This gear steers the drive wheel of an electric truck through ±90°. It is clamped between a ball ring above and the wheel's gearbox below, so the wheel's forces also pass through it.
- Pinion: 18 teeth, module 3, 22 wide, axis 162 mm away; the ratio is 5:1. A plastic sensor gear with the same teeth runs at the same distance.
- Gearbox spigot, 129.9 mm, passes through the middle.
- Six M10 screws on radius 82, at 55°, 105°, 155°, 205°, 255° and 305°.
- Space between ball ring and gearbox: 22 mm. The ball ring's fixed outer half starts 5 mm above.
- Steering torque 245 N m rated, 490 peak.
- From the wheel: 8 kN upward, and a tilting moment of about 1.4 kN m.
- Grease, indoor dust, 500 a year.

A 162 mm centre distance at 5:1 leaves one choice, 90 teeth of module 3 on a 270 mm pitch circle. At peak torque the teeth carry 490 / 0.135 = 3.6 kN. Over the full 22 mm of width, with a form factor of 0.44, that is about 125 MPa at the root.

Root strength would allow a plain steel. The flanks decide otherwise, since the truck works the same few teeth near straight ahead all day. So the gear is 16MnCr5, turned from a ring blank, hobbed and case-hardened. Its 130 mm bore is ground afterwards, because hardening moves it and it centres the gear on the spigot. Both faces are then ground flat and parallel, down to the 22 mm: hardening warps them as well, and the screws would bend the ball ring to their shape. The teeth are cut 0.2 mm thin to give backlash.

The body stays a plain flat ring with parallel faces, which suits a part that is clamped and carries the wheel's load straight through. Six 11 mm holes leave 11.5 mm of metal to the bore and over 40 to the tooth roots.

CAD program (build123d, mm):

```python
"""Ring gear."""

import math
from build123d import *

CLEAR = {3: 3.4, 4: 4.5, 5: 5.5, 6: 6.6, 8: 9, 10: 11, 12: 13.5}  # ISO 273 clearance holes
MODULE = 3
RING_TEETH = 90
GEAR_W = 22
BACKLASH = 0.2
SLEW_BORE = 130
SLEW_INNER_R = 82
RING_SCREWS = [55 + 50 * k for k in range(6)]  # angles; the wide gap round 0° keeps the screws clear of a gear inside the gearbox
CUT = Mode.SUBTRACT


def sin(angle):
    return math.sin(math.radians(angle))


def cos(angle):
    return math.cos(math.radians(angle))


def bore(at, along, d, depth):
    """In a part: a plain hole from a point."""
    add(Solid.make_cylinder(d / 2, depth, Plane(at, z_dir=along)), mode=CUT)


UP = (0, 0, 1)
SIDES = (1, -1)
RING_HOLES = [(SLEW_INNER_R * cos(a), SLEW_INNER_R * sin(a)) for a in RING_SCREWS]


def teeth(count):
    """An involute spur gear's outline, a tooth on +x."""
    pitch = MODULE * count / 2
    base, root, tip = pitch * cos(20), pitch - 1.25 * MODULE, pitch + MODULE
    roll = lambda r: math.degrees(math.sqrt(max((r / base) ** 2 - 1, 0)) - math.acos(min(base / r, 1)))
    half = lambda r: math.degrees((math.pi * MODULE - 2 * BACKLASH) / 4 / pitch) + roll(pitch) - roll(r)
    at = lambda r, angle: Vector(r * cos(angle), r * sin(angle))
    low, step, edges = max(base, root), 360 / count, []
    for middle in (k * step for k in range(count)):
        for s in SIDES:
            edges.append(Edge.make_three_point_arc(*(at(r, middle + s * half(r)) for r in (low, (low + tip) / 2, tip))))
            if low > root:
                edges.append(Edge.make_line(at(root, middle + s * half(low)), at(low, middle + s * half(low))))
        edges.append(Edge.make_three_point_arc(*(at(tip, middle + s * half(tip)) for s in (-1, 0, 1))))
        edges.append(Edge.make_three_point_arc(at(root, middle + half(low)), at(root, middle + step / 2), at(root, middle + step - half(low))))
    return Face(Wire(edges))


def gear(count, hole):
    with BuildPart() as wheel:
        with BuildSketch():
            add(teeth(count))
            Circle(hole / 2, mode=CUT)
        extrude(amount=GEAR_W)
    return wheel.part


with BuildPart() as ring:
    add(gear(RING_TEETH, SLEW_BORE))
    for x, y in RING_HOLES:
        bore((x, y, 0), UP, CLEAR[10], GEAR_W)

result = ring.part
```
